This piece joins the lower end of a tension spring to a fixed pin on a robot. Datum: the pin's centre.

- Pin: 20 mm, with a bronze bush 20 x 22 x 8 mm pressed into this piece. The space between the pin's shoulders is 8.9 mm wide.
- Spring: 6.35 mm wire, 44 mm mean diameter. It arrives straight and slides over this piece; then its last three turns are closed to a cone, down to 23 mm mean diameter.
- The cone begins 34 mm from the pin and is 19.5 mm long. It must bear on this piece without a hook in the wire.
- Pull: up to 850 N, varying with each movement.
- The spring swings up to 85° either way about the pin.
- Open to spatter and dust.
- 2,000 a year.

A flat plate can do this: an eye at one end and an arrow head at the other. It is laser-cut from 7.94 mm alloy steel. The eye then needs a 22 mm reamed bore for the bush, and the edges under the spring need rounding. The thickness leaves about 1 mm between the pin's shoulders.

The head is 35.8 mm wide. Corner to corner that is 36.3 mm, which passes through the coil's 37.6 mm inside. The flanks narrow to a 14 mm shank over the length of the cone, so all three closed turns find a seat. The shank measures 15.4 mm corner to corner and fits the smallest turn's 16.6 mm.

The turns touch the plate only at its corners. Left sharp from the laser, these would notch the wire under the varying pull, and it could then break there. The edges therefore have a 1 mm radius on both faces; the turns are closed down onto them and still seat. The radius cutter runs round the whole outline, eye included. Where each flank meets the shank and the head's side, the outline itself is rounded to 3 mm, so that no crease is left under the wire.

The eye is 30 mm across and leaves 4 mm beside the bush. Its section of 2 x 4 x 7.94 mm, less 1 mm² for the rounded edges, is 63 mm² and carries 850 N at 14 MPa, so the varying pull is no concern. Rounded inner corners join eye and shank.

The part in build123d (millimetres):

```python
"""Spring lug."""

import math
from functools import cache
from build123d import *

LEAD_IN = 0.6
AXIS = (0, 0)
RIGHT = Plane.XZ  # seen from the right: x forward, y up, z toward -y
EYE_T = 7.94
EYE_R = 15
EYE_BUSH = 22
CONE_LENGTH = 19.5
LOWER_REACH = 34


def outline(*points):
    """A polygon; a third number rounds that corner."""
    with BuildSketch() as sketch:
        with BuildLine():
            Polyline([p[:2] for p in points], close=True)
        make_face()
        for p in points:
            if len(p) > 2:
                fillet(sketch.vertices().sort_by_distance((*p[:2], 0))[0], p[2])
    return sketch.face()


def half_section(*points):
    """A profile (radius, z) to revolve about Z."""
    return Plane.XZ * outline(*points)


def on(plane, level, point=AXIS, turn=0, flip=False):
    """The place at this point and level of a plane; flip points z the other way."""
    return plane.location * Location((*point, level), (0, 0, turn)) * Location((0, 0, 0), (180 * flip, 0, 0))


def bore(plane, points, start, *steps, edge=LEAD_IN):
    """Stepped holes: (diameter, down to level) from start, with a lead-in wherever a chamfer mill has room."""
    profile, depth, wider = [(0, 0)], 0, math.inf
    for d, level in steps:
        lead = edge if wider - d >= 12 else 0
        profile += [(d / 2 + lead, depth), (d / 2, depth + lead)] if lead else [(d / 2, depth)]
        depth, wider = abs(level - start), d
        profile.append((d / 2, depth))
    cutter = Solid.revolve(half_section(*profile, (0, depth)), 360, Axis.Z)
    with Locations([on(plane, start, p, flip=steps[-1][1] < start) for p in points]):
        add(cutter, mode=Mode.SUBTRACT)


def holes(plane, points, start, *steps):
    bore(plane, points, start, *steps, edge=0)


def swivel_lug(reach):
    """An eye for the pin, and an arrow head whose flanks bear on all three coils of the spring's cone."""
    flank = [(7, 0), (7, reach, 3), (17.9, reach + CONE_LENGTH - 0.2, 3), (17.9, reach + CONE_LENGTH + 4, 3)]
    with BuildPart() as part:
        with BuildSketch(RIGHT) as sketch:
            Circle(EYE_R)
            add(outline(*flank, *[(-x, *rest) for x, *rest in flank[::-1]]))
            fillet(sketch.vertices().filter_by_position(Axis.Y, 1, EYE_R), 6)
        extrude(amount=EYE_T / 2, both=True)
        holes(RIGHT, [AXIS], EYE_T, (EYE_BUSH, -EYE_T))
        fillet([edge for face in part.faces().filter_by(Axis.Y) for edge in face.outer_wire().edges()], 1)  # sharp edges would notch the spring's wire
    return part.part


@cache
def make_spring_lug():
    return swivel_lug(LOWER_REACH)


result = make_spring_lug()
```
